Cover for the metal spine of a robot's tilting screen; the spine carries the load. Sizes are in mm from the floor point at the robot's centre, y backward.
- Below: fits over a spigot that ends at z 210, and meets a seam at z 200 in front and 181 behind, where the outline is about 82 wide. Two M3 screws in the back, x ±23, z 196.
- Spine: two blades, each 3 thick, 20 apart and out to x ±13, joined at the hinge by a round 16 mm hub; 23 wide, on an arc of 327 radius about y −190, z 128. The cover swings on along it in one piece.
- Hinge axis at y 64, z 334.5, with 33 mm friction discs outside the spine. The screen's housing, 44 in diameter there, turns 60° with its cheeks at x ±16.1.
- Three leads pass the hinge between the blades, one with a 16 × 8 plug fitted.
- A stop button with a 16 mm keyed panel hole must be struck from above by a palm, behind the screen.
- Visible; 20 a year.

Since the spine takes the load, this is a shell: PA12, sintered upright, painted, with a 2.5 mm wall. It narrows from about 82 mm at the seam to 31 mm at the top, and bulges in front.

The top ends in a round knuckle, 44 mm across and 31 mm wide, so it continues the line of the screen's housing and leaves 0.6 mm to each cheek. Flats beside it give the housing room to swing. Inside, a channel 24.5 mm wide follows the spine's arc, which lets the one-piece cover swing on.

The leads leave through a window 25 mm wide that spans 92° of the knuckle. Its ends are rounded lips, because the leads move over them. A straight passage of 18 × 17 mm, measured forward from the spine's middle, lets the plug past the hinge: the hub takes 8 of the 17, and leaves 9 for the plug's 8.

The stop button stands on a 26 mm pod on the right rear shoulder, turned up by 50° toward the palm. The pod is hollow, so the ring nut goes on from inside through the open foot.

The model, in CadQuery:

```python
"""Neck."""

import math
import cadquery as cq

SIDES = (1, -1)  # left, right
WALL = 2.5  # sintered shells
NECK_ROWS = [
    (90, 46, 110, 148, 164, 2),
    (130, 44, 108, 151, 166, 2),
    (165, 42, 106, 153, 166, 2),
    (195, 40, 103, 145, 159, 2),
    (222, 37, 96, 135, 149, 2),
    (245, 33, 85, 125, 140, 2.1),
    (277, 26, 71, 111, 126, 2.6),
    (303, 21, 58, 94, 110, 3.6),
    (320, 18.5, 51, 79, 95, 4),
    (335, 17, 48, 68, 83, 4),
]
NECK_BACK_FULLNESS = 3.5
SEAM = [(117, 200), (128, 193), (141, 184), (170, 181)]  # y, z of the cross seam behind its level front
SEAM_GAP = 0.4
NECK_ROOM_TOP = 306
NECK_SCREW_X, NECK_SCREW_Z = 23, 196  # in the back
PLUG_WAY, PLUG_WAY_L = (18, 17), 40  # a straight way for a USB plug past the hub: wide, and ahead of the spine's middle
WINDOW_W, WINDOW_ARC, KNUCKLE_WALL = 25, (140, 232), 3  # the leads' window in the knuckle: its two round lips, in degrees from the back over the top
STOP_BUTTON_AT, STOP_BUTTON_SLOPE = (-21, 154, 235), 50  # on the neck's right shoulder, and turned up so that a palm strikes it from above
POD_D, POD_L = 26, 34  # its seat
BUTTON_D = 16
BUTTON_KEY = (1.7, 9.8)
TILT_Y, TILT_Z, TILT = 64, 334.5, 15
TILT_RANGE = (-30, 30)  # 45 up to 15 down
BARREL_R = 22
KNUCKLE_HALF = 15.5
SLIDE_PLAY = 0.3  # between sintered pieces, a side
SPINE_CENTRE = (-190, 128)
SPINE_W = 23
BLADE_T = 3
BLADE_GAP = 20
SPINE_R = math.dist(SPINE_CENTRE, (TILT_Y, TILT_Z))
SPINE_END = math.degrees(math.atan2(TILT_Z - SPINE_CENTRE[1], TILT_Y - SPINE_CENTRE[0]))
BLADE_X = BLADE_GAP / 2 + BLADE_T
FRICTION_D = 33
CRADLE_Y = -85
ARM_END_HALF = 27


def between(rows, at):
    """The row at a value of the first column, on curves through the rows that never overshoot them."""
    rates = [[(v - u) / (b[0] - a[0]) for u, v in zip(a, b)] for a, b in zip(rows, rows[1:])]
    slopes = [rates[0], *([2 * p * q / (p + q) if p * q > 0 else 0 for p, q in zip(a, b)] for a, b in zip(rates, rates[1:])), rates[-1]]
    k = min(max(sum(r[0] <= at for r in rows) - 1, 0), len(rows) - 2)
    h = rows[k + 1][0] - rows[k][0]
    t = (at - rows[k][0]) / h
    return [(1 + 2 * t) * (1 - t) ** 2 * a + t * (1 - t) ** 2 * h * p + t * t * (3 - 2 * t) * b + t * t * (t - 1) * h * q for a, b, p, q in zip(rows[k], rows[k + 1], slopes[k], slopes[k + 1])]


def turned(point, centre, angle):
    """A point in a plane, turned about a centre."""
    c, s, u, v = math.cos(math.radians(angle)), math.sin(math.radians(angle)), point[0] - centre[0], point[1] - centre[1]
    return centre[0] + u * c - v * s, centre[1] + u * s + v * c


def neck_section(z, inset):
    """The neck's level outline, less a wall: a bulging front and a flat back."""
    _, half, front, mid, back, full = between(NECK_ROWS, z)
    above = between(NECK_ROWS, z + 1)
    half, front, back = half - inset, front + inset * math.hypot(1, above[2] - front), back - inset * math.hypot(1, above[4] - back)
    edges = []
    for deep, power in ((front - mid, full), (back - mid, NECK_BACK_FULLNESS)):
        turns = [k * math.pi / 200 for k in range(201)]
        fine = [cq.Vector(half * math.copysign(abs(math.cos(t)) ** (2 / power), math.cos(t)), mid + deep * (math.sin(t) ** (2 / power) if 0 < k < 200 else 0), z) for k, t in enumerate(turns)]
        run = [0]
        for a, b in zip(fine, fine[1:]):
            run.append(run[-1] + (b - a).Length)
        points = [fine[0]]
        for k in range(1, 12):
            s = run[-1] * k / 12
            i = sum(r <= s for r in run) - 1
            points.append(fine[i] + (fine[i + 1] - fine[i]) * ((s - run[i]) / (run[i + 1] - run[i])))
        points.append(fine[-1])
        ways = [cq.Vector(0, math.copysign(run[-1] / 12, way * deep), 0) for way in (1, -1)]
        edges.append(cq.Edge.makeSpline(points, tangents=ways, parameters=list(range(13)), scale=False))
    return cq.Wire.assembleEdges(edges)


def neck_body(z0, z1, inset=0):
    """The neck between two heights, or with an inset the room inside it."""
    count = max(round((z1 - z0) / 9), 5)
    sections = [neck_section(z0 + (z1 - z0) * k / count, inset) for k in range(count + 1)]
    return cq.Workplane(obj=cq.Solid.makeLoft(sections))


def above_seam(lift=0):
    """All that lies above the neck's cross seam."""
    return (
        cq.Workplane("YZ")
        .spline([(y, z + lift) for y, z in SEAM], tangents=[(1, 0), (1, 0)])
        .lineTo(SEAM[-1][0], 400)
        .lineTo(0, 400)
        .lineTo(0, SEAM[0][1] + lift)
        .close()
        .extrude(60, both=True)
    )


def arm_outline(work, grow=0):
    """The tilt housing from the side: round about the hinge, and widening toward the screen."""
    r, end = BARREL_R + grow, ARM_END_HALF + grow
    lean = math.degrees(math.acos((r - end) / -CRADLE_Y))
    on = lambda y, radius, angle: turned((y + radius, 0), (y, 0), 180 + angle)
    return (
        work.moveTo(*on(0, r, lean))
        .threePointArc((r, 0), on(0, r, -lean))
        .lineTo(*on(CRADLE_Y, end, -lean))
        .lineTo(*on(CRADLE_Y, end, lean))
        .close()
    )


def neck_screw_planes():
    """On the skin of the neck's back, looking out of it."""
    _, half, _, mid, back, _ = between(NECK_ROWS, NECK_SCREW_Z)
    y = mid + (back - mid) * (1 - (NECK_SCREW_X / half) ** NECK_BACK_FULLNESS) ** (1 / NECK_BACK_FULLNESS)
    return [cq.Plane(origin=(s * NECK_SCREW_X, y, NECK_SCREW_Z), normal=(s * 0.1, 1, 0.33)) for s in SIDES]


def stop_button_plane():
    """On the face of the stop button's seat, looking out of it."""
    return cq.Plane(origin=STOP_BUTTON_AT, xDir=(1, 0, 0), normal=(0, *turned((1, 0), (0, 0), STOP_BUTTON_SLOPE)))


def knuckle_window():
    """The leads' way through the knuckle's wall, which ends in a round lip above and below."""
    at = lambda radius, angle: turned((radius, 0), (0, 0), angle)
    hinge = (0, TILT_Y, TILT_Z)
    lips = (
        cq.Workplane("YZ", origin=hinge)
        .pushPoints([at(BARREL_R - KNUCKLE_WALL / 2, angle) for angle in WINDOW_ARC])
        .circle(KNUCKLE_WALL / 2 - 0.05)
        .extrude(WINDOW_W / 2, both=True)
    )
    return (
        cq.Workplane("YZ", origin=hinge)
        .polyline([(0, 0), at(2 * BARREL_R, WINDOW_ARC[0]), at(2 * BARREL_R, WINDOW_ARC[1])])
        .close()
        .extrude(WINDOW_W / 2, both=True)
        .cut(lips)
    )


def on_spine(offset, angle):
    return turned((SPINE_CENTRE[0] + SPINE_R + offset, SPINE_CENTRE[1]), SPINE_CENTRE, angle)


def spine_band(width, start):
    """The spine from the side, from an angle on its arc up to its round head."""
    end, half = SPINE_END, width / 2
    middle = (start + end) / 2
    return (
        cq.Workplane("YZ")
        .moveTo(*on_spine(half, start))
        .threePointArc(on_spine(half, middle), on_spine(half, end))
        .threePointArc(turned((TILT_Y + half, TILT_Z), (TILT_Y, TILT_Z), end + 90), on_spine(-half, end))
        .threePointArc(on_spine(-half, middle), on_spine(-half, start))
        .close()
    )


axis, low, inside, button = (0, TILT_Y, TILT_Z), SEAM[-1][1] - 6, BLADE_X + SLIDE_PLAY, stop_button_plane()

pod = cq.Workplane(button).circle(POD_D / 2).extrude(-POD_L).faces(">Z").edges().fillet(1.5)
barrel = cq.Workplane("YZ", origin=axis).circle(BARREL_R).extrude(KNUCKLE_HALF, both=True)
neck = neck_body(low, NECK_ROWS[-1][0]).union(barrel).union(pod).intersect(above_seam(SEAM_GAP))

# flats for the cheeks of the tilt housing
cheek = (
    arm_outline(cq.Workplane("YZ", origin=(KNUCKLE_HALF, TILT_Y, TILT_Z)), 0.8)
    .extrude(20)
    .rotate(axis, (1, TILT_Y, TILT_Z), -TILT_RANGE[0] - TILT)
)
neck = neck.cut(cheek).cut(cheek.mirror("YZ"))

neck = neck.cut(neck_body(low - 2, NECK_ROOM_TOP, WALL))

# room for the head of the spine
head_room = cq.Workplane("YZ", origin=axis).circle(BARREL_R - KNUCKLE_WALL).extrude(inside, both=True)
neck = neck.cut(spine_band(SPINE_W + 1.5, 25).extrude(inside, both=True).union(head_room))

# the two friction discs lie in these
neck = neck.cut(cq.Workplane("YZ", origin=axis).circle(FRICTION_D / 2 + SLIDE_PLAY).extrude(20, both=True))

neck = neck.cut(knuckle_window())

key_w, key_l = BUTTON_KEY[0] + 0.2, BUTTON_KEY[1] + 0.1
button_hole = (
    cq.Workplane(button)
    .circle(BUTTON_D / 2 + 0.1)
    .extrude(-WALL)
    .union(cq.Workplane(button).moveTo(0, key_l / 2).rect(key_w, key_l).extrude(-WALL))
)
neck = neck.cut(button_hole)

# its ring nut goes on through the neck's open foot
neck = neck.cut(cq.Workplane(button).workplane(offset=-WALL).circle(POD_D / 2 - WALL).extrude(WALL - POD_L))

plug_way = (
    cq.Workplane("XY")
    .box(*PLUG_WAY, PLUG_WAY_L)
    .translate((0, -PLUG_WAY[1] / 2, -PLUG_WAY_L / 2))
    .rotate((0, 0, 0), (1, 0, 0), SPINE_END)
    .translate(axis)
)
neck = neck.cut(plug_way)

for place in neck_screw_planes():
    neck = neck.cut(cq.Workplane(place).workplane(offset=-0.6).circle(3.3).extrude(3))
    neck = neck.cut(cq.Workplane(place).workplane(offset=-4).circle(1.7).extrude(4))

result = neck
```
